Everything that moves up and down on a soldering head is guided from this part. Heights are above the tip with the iron raised; depths are behind the iron's axis.

- Guide rail: 7 mm wide, 45 long, centred at height 111, back at depth 25.6, three M3 threads 15 apart facing rearward. Its carriage is 17 wide, 30.8 long, has its back at depth 24.1, and travels 6.4 down and 4 up from height 112.
- Slide plate on the carriage: back at depth 20.
- Two stop pins, 3 mm shank, at ±13, height 104.5.
- Micrometer bracket: foot 17 wide, heights 114.5 to 129.5, centred 27.5 left, back at depth 21, M3 screws at ±3.5, height 125.5.
- Tilting arc behind: front at depth 27.5, inner edge radius 185 about a point 38 below the tip, M4 threads on a 20 x 20 square at height 162.
- Load: 10 N at that point.
- 800 a year; light.

The given depths leave little room: the slide's back is at 20 mm and the arc's front at 27.5. An 8 mm plate from 20.5 to 28.5 fits if the guide is sunk into its front and the arc into its back.

A pocket 19 x 56 x 4 mm clears the carriage. A groove in its floor, 7.2 mm wide, seats the rail over 2.9 mm of metal, and countersunk screws from behind centre it. On the back, a 1 mm rebate ends in a curved shoulder that locates the arc.

The bracket stands in a 0.5 mm deep seat, so its screws need not set its height. The pin holes are 0.03 mm under size for a press fit.

It is milled from 6061-T6 and anodised. Level with the bracket's screws, 28 mm of width is left beside the pocket and holes, at least 7.5 mm thick. There 10 N x 164 mm gives about 6 MPa.

The part in OpenSCAD (millimetres):

```openscad
// Base plate. Origin on the back, at the lower edge, in line with the iron: height 79, depth 28.5. y points up, z to the front.

$fn = 96;
ARC_FN = 720;  // facets of the large arcs
eps = 0.01;

BREAK = 0.3;  // edge break
FIT = 0.04;  // play of a sliding or located fit
SEAT_PLAY = 0.1;  // play of the bracket's height in its seat
CLEAR_3 = 3.4;
CLEAR_4 = 4.5;
COUNTERBORE_4 = [7.5, 4.2];  // diameter, depth
MOUTH = 1.25;  // countersink of a tapped hole, in diameters
ARC_R = 200;
ARC_W = 30;
PATTERN_Z = 162;
PATTERN = 20;
BASE_LEFT = -36;
BASE_RIGHT = 17;
BASE_T = 8;  // thickness
BASE_Z = 79;
BASE_L = 98;
BASE_CROWN = 2.5;
REBATE = 1;
GUIDE_POCKET = [19, 56, 4];
GUIDE_POCKET_R = 3.5;
SEAT = 0.5;  // depth of the seat that locates the bracket
RAIL_W = 7;
RAIL_L = 45;
RAIL_PITCH = 15;
RAIL_Z = 111;
GUIDE_H = 8;
RAIL_SINK = 6.9;
GUIDE_PLAY = 0.2;  // of the rail in its groove: its countersunk screws centre it
STOP_D = 3;
STOP_Z = 104.5;
STOP_PRESS = 0.03;
SLIDE_T = 8;
SLIDE_FRONT = 12;
SLIDE_GAP = 0.5;
SLIDE_POCKET_DEPTH = 2.4;
ROW = 13;  // the stop pins stand so far to each side of the iron
MIC_X = -27.5;
BRACKET_Z = 114.5;
BRACKET_H = 15;
BRACKET_SCREW_X = 3.5;
BRACKET_SCREW = 11;
PIVOT_Z = PATTERN_Z - ARC_R;
SLIDE_BACK = SLIDE_FRONT + SLIDE_T;
BASE_FRONT = SLIDE_BACK + SLIDE_GAP;
BASE_BACK = BASE_FRONT + BASE_T;
CARRIAGE_TOP = SLIDE_BACK - SLIDE_POCKET_DEPTH;
RAIL_BACK = CARRIAGE_TOP + GUIDE_H;

BASE_ARC_HOLES = [for (i = [-1, 1], j = [-1, 1]) [i * PATTERN / 2, PATTERN_Z - BASE_Z + j * PATTERN / 2]];
BASE_RAIL_HOLES = [for (k = [-1, 0, 1]) [0, RAIL_Z - BASE_Z + k * RAIL_PITCH]];
BASE_STOP_HOLES = [for (s = [-1, 1]) [s * ROW, STOP_Z - BASE_Z]];
BASE_BRACKET_HOLES = [for (s = [-1, 1]) [MIC_X + s * BRACKET_SCREW_X, BRACKET_Z + BRACKET_SCREW - BASE_Z]];

module at_height(z, points) {
    for (p = points) translate([p.x, p.y, z]) children();
}

// Hole tools open at z = 0 and go down.
module bore(d, depth) {
    translate([0, 0, -depth]) cylinder(d = d, h = depth + eps);
}

module countersink(d) {
    translate([0, 0, -d / 2]) cylinder(r1 = 0, r2 = d / 2 + eps, h = d / 2 + eps);
}

module tapped(m, depth) {
    bore(m, depth);
    countersink(MOUTH * m);
}

module counterbored(d, depth, head) {
    bore(d, depth);
    bore(head[0], head[1]);
}

module outline() {
    width = BASE_RIGHT - BASE_LEFT;
    crown_r = (pow(width / 2, 2) + pow(BASE_CROWN, 2)) / (2 * BASE_CROWN);
    intersection() {
        translate([BASE_LEFT, 0]) square([width, BASE_L + BASE_CROWN + 1]);
        translate([(BASE_LEFT + BASE_RIGHT) / 2, BASE_L + BASE_CROWN - crown_r])
            circle(crown_r, $fn = ARC_FN);
    }
}

module plate() {
    hull() {
        linear_extrude(BASE_T) offset(delta = -BREAK) outline();
        translate([0, 0, BREAK]) linear_extrude(BASE_T - 2 * BREAK) outline();
    }
}

// the rebate whose curved shoulder locates the arc plate
module rebate() {
    translate([0, PIVOT_Z - BASE_Z, -eps])
        linear_extrude(REBATE + eps)
            difference() {
                circle(ARC_R + ARC_W, $fn = ARC_FN);
                circle(ARC_R - ARC_W / 2 - FIT, $fn = ARC_FN);
            }
}

module guide_pocket() {
    translate([0, RAIL_Z - BASE_Z, BASE_T - GUIDE_POCKET[2]])
        linear_extrude(GUIDE_POCKET[2] + eps)
            offset(r = GUIDE_POCKET_R)
                square([GUIDE_POCKET[0] - 2 * GUIDE_POCKET_R, GUIDE_POCKET[1] - 2 * GUIDE_POCKET_R], center = true);
}

// the groove that seats the rail
module rail_groove() {
    r = (RAIL_W + GUIDE_PLAY) / 2;
    ends = [for (s = [-1, 1]) [0, RAIL_Z - BASE_Z + s * RAIL_L / 2]];
    hull() at_height(BASE_BACK - RAIL_BACK, ends) cylinder(r = r, h = BASE_T);
    hull() at_height(BASE_T - GUIDE_POCKET[2] - BREAK, ends)
        cylinder(r1 = r, r2 = r + BREAK + eps, h = BREAK + eps);
}

module bracket_seat() {
    translate([BASE_LEFT - eps, BRACKET_Z - BASE_Z, BASE_T - SEAT])
        cube([-BASE_LEFT + eps, BRACKET_H + SEAT_PLAY, SEAT + eps]);
}

difference() {
    plate();
    rebate();
    guide_pocket();
    rail_groove();
    bracket_seat();
    at_height(BASE_T, BASE_ARC_HOLES) counterbored(CLEAR_4, BASE_T + eps, COUNTERBORE_4);
    at_height(BASE_T - SEAT, BASE_BRACKET_HOLES) tapped(3, BASE_T);
    at_height(BASE_T, BASE_STOP_HOLES) {
        bore(STOP_D - STOP_PRESS, BASE_T + eps);
        countersink(STOP_D + 2 * BREAK);
    }
    at_height(0, BASE_RAIL_HOLES) mirror([0, 0, 1]) {
        bore(CLEAR_3, BASE_T);
        countersink(RAIL_SINK);
    }
}
```
